A drone's landing leg is a carbon strut, 22 mm in diameter, that stands square on the middle of a 20 mm carbon skid, and a joint is needed between the two. The strut ends 12 mm above the skid's axis and has a notch there, 2.05 mm wide and 4 mm deep, on the side that faces away from the aircraft's middle; it must not turn in the joint. The skid, a tube with a 1 mm wall, passes straight through. Rubber feet 26 mm in diameter, 300 mm apart at the skid's ends, touch the ground, which the joint must not. A hard landing brings 265 N up through the skid, at 25° to the strut, in wet grass or on tarmac; 100 joints a year.

Two crossing tubes call for two crossing sleeves. At 100 a year I laser-sinter them as one piece in PA12, which needs no mould and no cores.

The skid's sleeve is 42 mm long and 25 mm across, so unloaded it stays 0.5 mm off the ground on feet of 26 mm, and 2.5 mm on the 30 mm feet that it needs. Its 20.2 mm bore leaves a 2.4 mm wall and 0.1 mm all round for adhesive. The strut's sleeve rises to 45 mm above the skid's axis, which gives 33 mm of glued length in a 22.2 mm bore. It is 27 mm across from the strut's end upward, again for a 2.4 mm wall, up to the mouth, where the strut loads it most: 265 x 45 x sin 25° = 5 N m.

The strut stands on a shoulder, with 1.9 mm of nylon left over the skid. A rib 2 mm wide fits its notch and holds its direction while the glue cures. Sintering can make the rib 0.1 mm or more too wide, which is more than the 0.05 mm of play, so where it binds the strut's notch is filed wider before gluing.

On feet of 26 mm the joint would strike the tarmac in a hard landing. Between its feet the skid, at 80 GPa, sags 265 x 300³ / (48 x 80 000 x 2700) = 0.7 mm, 0.2 mm more than the sleeve's clearance there, and the rubber gives as well. So I ask the feet's designer for 30 mm in diameter, and the joint isn't to fly on less: the sleeve then stays 2.5 mm up, which leaves 1.8 mm for the rubber. That takes about 1 mm: half the load, 133 N, on a patch of some 15 x 11 mm is 0.8 MPa, which squeezes 5 mm of rubber at 4 MPa by a fifth. Opening the sleeve underneath would gain room too, but there it holds the skid when one foot lands first.

CAD program (CadQuery, mm):

```python
"""Tee."""

import cadquery as cq

KEY = (2, 4)
NOTCH = (2.05, 4)
GLUE = 0.2
STRUT_D = 22
STRUT_SPAN = (12, 237)
SKID_D = 20
TEE_D, TEE_HEIGHT, TEE_SLEEVE = 27, 45, (25, 42)

tee = (
    cq.Workplane("XZ")
    .polyline([(0, 0), (TEE_D / 2 - 2, 0), (TEE_D / 2, 12), (TEE_D / 2, TEE_HEIGHT), (0, TEE_HEIGHT)])
    .close()
    .revolve(360, (0, 0), (0, 1))
    .faces(">Z")
    .edges()
    .fillet(1.5)
)
sleeve = (
    cq.Workplane("XZ")
    .circle(TEE_SLEEVE[0] / 2)
    .extrude(TEE_SLEEVE[1] / 2, both=True)
    .edges("%CIRCLE and (<Y or >Y)")
    .fillet(1.5)
)
strut = cq.Workplane("XY", origin=(0, 0, STRUT_SPAN[0])).circle((STRUT_D + GLUE) / 2).extrude(TEE_HEIGHT)
key = cq.Workplane("XY", origin=(STRUT_D / 2 - 1.5, 0, STRUT_SPAN[0])).box(
    2.5, KEY[0], NOTCH[1] - 0.5, centered=(False, True, False)
)
skid = cq.Workplane("XZ").circle((SKID_D + GLUE) / 2).extrude(TEE_SLEEVE[1] / 2, both=True)

tee = tee.union(sleeve).cut(strut)
tee = tee.union(key)  # clocks the strut
tee = tee.cut(skid)

result = tee
```
